Three units in the pump box must not rattle: the battery cell, a solenoid valve and the vent valve. The rear cover has a cross-shaped rib behind each one, and this part goes between.

From the unit's rear surface to the rib's end is 2 mm. Mouldings and bought units may shift that by half a millimetre either way. The rib's cross is 12 × 8 mm over all, 1.4 mm thick, centred on the part. The cell is round, 18.6 mm across, with its axis along the box; the vent valve is flat there, 13 mm wide; the solenoid valve is flat under one end of the part, and beyond that its round coil lies 0.5 mm deeper.

The heaviest unit weighs 48 g. The part has to stay on its unit while the cover is being closed, and keep its spring near a warm coil. One design for all three places, 90,000 a year.

The gap runs from 1.5 to 2.5 mm, so the part must be thicker than 2.5 mm and easy to squeeze. At 3 mm, EVA foam is pressed by 1 mm as a rule, and by 0.5 to 1.5 mm at the limits. A new pad therefore always bears on the unit, and never loses more than half its thickness. How much spring it keeps near the warm coil is to be tested.

The solenoid valve is held less firmly. Over its round coil the gap is 2 to 3 mm, so the foam is pressed there by 0.5 mm as a rule, and by 0 to 1 mm at the limits. At the widest gap only the valve's flat end is held, under some 2 mm of the rib's length. Whether the valve then keeps still is to be tested as well. If it rattles, the rib behind it must be 0.5 mm longer, which presses the foam on the flat end by up to 2 mm.

Self-adhesive sheet stays on the unit while the cover closes, and needs no pocket or clip. It is die-cut, the cheapest way to make a flat pad.

At 14 × 10 mm it reaches 1 mm past the rib's cross on every side, so the rib still lands on foam if the pad is stuck on slightly off. The sheet is soft enough to wrap onto the round cell. Corners are rounded to 1 mm.

The part in build123d (millimetres):

```python
"""Foam pad. z = 0 is the face stuck to the unit; the foam runs from there toward -z, to the rib.

PAD, pad_cloth, patch_cloth and Cloth shape it. Fingers, brackets, plates and studs belong to other parts of the product.
"""

import math
from collections import namedtuple
from build123d import *

BAND_HEIGHT = 11.5
STUD_D, STUD_PITCH, PILOT_D, PILOT_L, CLOTH_PINCH = 3, 11.6, 1.8, 0.8, 0.5
PLATE_T = 1.2
CLOTH_T = 2
HOOK_T = 1
LINK_L = 19.2
PATCH_W = 14
PATCH_L = 25
BRACKET_PITCH, INLET_PITCH = 21.5, 19
FINGER_CURL, SHORT_CURL, KNUCKLE_CURL, BALL_CURL = 16, 12, 4, 18
RING_ARCH, LITTLE_ARCH = (14, 6, 7.5), (8, 4, 4.5)  # roll, fan, set-back


def beside(neighbour, roll, fan, back):
    half = Pos(-INLET_PITCH / 2, 0, 0) * Rot(0, 0, fan / 2)
    return neighbour * Pos(0, -back, 0) * half * Rot(0, -roll, 0) * half


MIDDLE = Pos(1, 0, 0)
INDEX = Pos(22.5, -9.3, 0) * Rot(0, 0, -3)
RING = beside(MIDDLE, *RING_ARCH)
LITTLE = beside(RING, *LITTLE_ARCH)
THUMB = Pos(35.5, -37, -19.7) * Rot(0, 0, -18.5) * Rot(0, 67, 0) * Rot(0, 0, -15)
FINGER_BENDS = {"knuckle 1": 35, "knuckle 2": 35, "middle joint 1": 40, "middle joint 2": 40, "tip joint": 45}
LITTLE_BENDS = {"knuckle 1": 45, "knuckle 2": 50, "middle joint": 50, "tip joint": 50}  # its short bones share the same 195 degrees among four
THUMB_BENDS = {"base joint": 45, "tip joint 1": 30, "tip joint 2": 30}
PAD = (14, 10, 3)


def at(place, *point):
    return (place * Pos(*point)).position


def way(place, *direction):
    return at(place, *direction) - place.position


Digit = namedtuple("Digit", "stations curls bends")


def span(curl):
    """The cloth from one bracket to the next, which is shorter on the inside of a bend."""
    return LINK_L if curl >= SHORT_CURL else BRACKET_PITCH - BAND_HEIGHT * math.radians(curl)


def half_link(curl):
    """From a bracket to the cloth's fold line before the next one."""
    return Pos(0, span(curl) / 2, 0) * Rot(-curl / 2, 0, 0)


def link(curl):
    return half_link(curl) * Rot(-curl / 2, 0, 0) * Pos(0, span(curl) / 2, 0)


def chain(curls, root=Location()):
    """The brackets' places on the cloth, from the resting curl of each section."""
    stations = [root]
    for curl in curls:
        stations.append(stations[-1] * link(curl))
    return stations


def digit(root, curls, bends):
    """The last sections serve the joints."""
    return Digit(chain(curls, root), curls, bends)


LONG_CURLS = [0] * 3 + [FINGER_CURL] * 4
LITTLE_CURLS = [0, 0, KNUCKLE_CURL] + [FINGER_CURL] * 3
THUMB_CURLS = [0, BALL_CURL, 0, 0] + [SHORT_CURL] * 2
DIGITS = {
    "thumb": digit(THUMB, THUMB_CURLS, THUMB_BENDS),
    "index": digit(INDEX, LONG_CURLS, FINGER_BENDS),
    "middle": digit(MIDDLE, LONG_CURLS, FINGER_BENDS),
    "ring": digit(RING, LONG_CURLS, FINGER_BENDS),
    "little": digit(LITTLE, LITTLE_CURLS, LITTLE_BENDS),
}
Fold = namedtuple("Fold", "parent line angle radius allowance")


def outline(corners):
    """A polygon; a corner's third number rounds it."""
    with BuildSketch() as sketch:
        Polygon(*[c[:2] for c in corners], align=None)
        for x, y, radius in (c for c in corners if len(c) == 3):
            fillet(sketch.vertices().sort_by_distance((x, y, 0))[0], radius)
    return sketch.sketch


class Cloth:
    """A flat pattern, outer face at z = 0, and the round folds in which it lies. Facet k follows fold k."""

    def __init__(self, thickness=CLOTH_T, base=Location(), corners=(), studs=()):
        self.thickness, self.facets, self.folds = thickness, [base], [None]
        self.corners, self.holes, self.flaps = list(corners), [], ()
        for y in studs:
            self.punch(0, Pos(0, y, 0))

    def fold(self, parent, onto, radius, near=(0, 0, 0)):
        """Folds the facet's flap at near over until it lies in the plane of onto, and returns the new facet."""
        plane = Plane(self.facets[parent].inverse() * onto)
        normal, lean = plane.z_dir, math.hypot(plane.z_dir.X, plane.z_dir.Y)
        turn = math.atan2(lean, normal.Z)
        start = normal.dot(plane.origin) / lean - (radius + self.thickness) * math.tan(turn / 2)
        line = Rot(0, 0, math.degrees(math.atan2(normal.Y, normal.X))) * Pos(start, 0, 0)
        line *= Pos(0, at((self.facets[parent] * line).inverse(), *near).Y, 0)
        self.folds.append(Fold(parent, line, math.degrees(turn), radius, turn * (radius + self.thickness / 2)))
        self.facets.append(self.through(self.folds[-1], 1))
        return len(self.facets) - 1

    def through(self, fold, part):
        centre = -fold.radius - self.thickness
        roll = Pos(0, 0, centre) * Rot(0, fold.angle * part, 0) * Pos(-fold.allowance * part, 0, -centre)
        return self.facets[fold.parent] * fold.line * roll * fold.line.inverse()

    def flat(self, facet, place, x, y):
        point = at(self.facets[facet].inverse() * place, x, y, 0)
        return point.X, point.Y

    def across(self, facet, y, place=Location()):
        """Where the start and the end of the fold before this facet reach y."""
        fold, points = self.folds[facet], []
        for part in (0, 1):
            line = fold.line * Pos(fold.allowance * part, 0, 0)
            seen = place.inverse() * self.through(fold, part) * line
            point = at(line, 0, (y - seen.position.Y) / way(seen, 0, 1, 0).Y, 0)
            points.append((point.X, point.Y))
        return points

    def punch(self, facet, station):
        self.holes += [self.flat(facet, station, x, 0) for x in (-STUD_PITCH / 2, STUD_PITCH / 2)]

    def solid(self):
        reach = 400
        beyond = lambda line: line * Pos(reach / 2, 0, 0) * Face.make_rect(reach, 2 * reach)
        with BuildSketch() as pattern:
            add(outline(self.corners))
            if self.holes:
                with Locations(*self.holes):
                    Circle(STUD_D / 2, mode=Mode.SUBTRACT)
        left = {0: pattern.face()}
        with BuildPart() as cloth:
            for k, facet in enumerate(self.facets):
                face = left[k]
                for child, fold in enumerate(self.folds):
                    if fold and fold.parent == k:
                        flap = min(ShapeList([face & beyond(fold.line)]).faces(), key=lambda f: f.distance_to(fold.line.position))
                        loft([self.rib(flap, fold, n / 8) for n in range(9)])
                        left[child] = (flap & beyond(fold.line * Pos(fold.allowance, 0, 0))).face()
                        face = (face - flap).face()
                extrude(facet * face, self.thickness, dir=way(facet, 0, 0, -1))
        return cloth.part

    def rib(self, face, fold, part):
        line = fold.line * Pos(fold.allowance * part, 0, 0)
        cut = face & Edge.make_line(at(line, 0, -400, 0), at(line, 0, 400, 0))
        ys = [at(line.inverse(), *v).Y for v in cut.vertices()]
        corners = [(0, min(ys), 0), (0, max(ys), 0), (0, max(ys), -self.thickness), (0, min(ys), -self.thickness)]
        return Face(Wire.make_polygon([at(self.through(fold, part) * line, *c) for c in corners]))


def seen(frame, place, x, y):
    return tuple(at(frame.inverse() * place, x, y, 0))[:2]


def patch_cloth(thickness=HOOK_T, w=PATCH_W, l=PATCH_L, corner=1):
    return Cloth(thickness, corners=[(x * w / 2, y * l / 2, corner) for x, y in ((-1, -1), (1, -1), (1, 1), (-1, 1))])


def pad_cloth():
    return patch_cloth(PAD[2], *PAD[:2])


def turned(points):
    """A round body about z, from its (radius, z) outline."""
    with BuildPart() as body:
        with BuildSketch(Plane.XZ):
            Polygon(*points, align=None)
        revolve(axis=Axis.Z)
    return body.part


PLATE_Z = CLOTH_PINCH - CLOTH_T - PLATE_T


def studs():
    """The plate is welded to the shoulders and pinches the cloth; the pilots locate it, and end 0.4 inside it."""
    shoulder = PLATE_Z + PLATE_T
    end = shoulder - PILOT_L
    with BuildPart() as pair:
        with GridLocations(STUD_PITCH, 0, 2, 1):
            add(turned([(0, 1), (STUD_D / 2, 1), (STUD_D / 2, shoulder), (PILOT_D / 2, shoulder), (PILOT_D / 2, end + 0.3), (PILOT_D / 2 - 0.2, end), (0, end)]))
    return pair.part


station = lambda name, k: DIGITS[name].stations[k]

result = pad_cloth().solid()
```
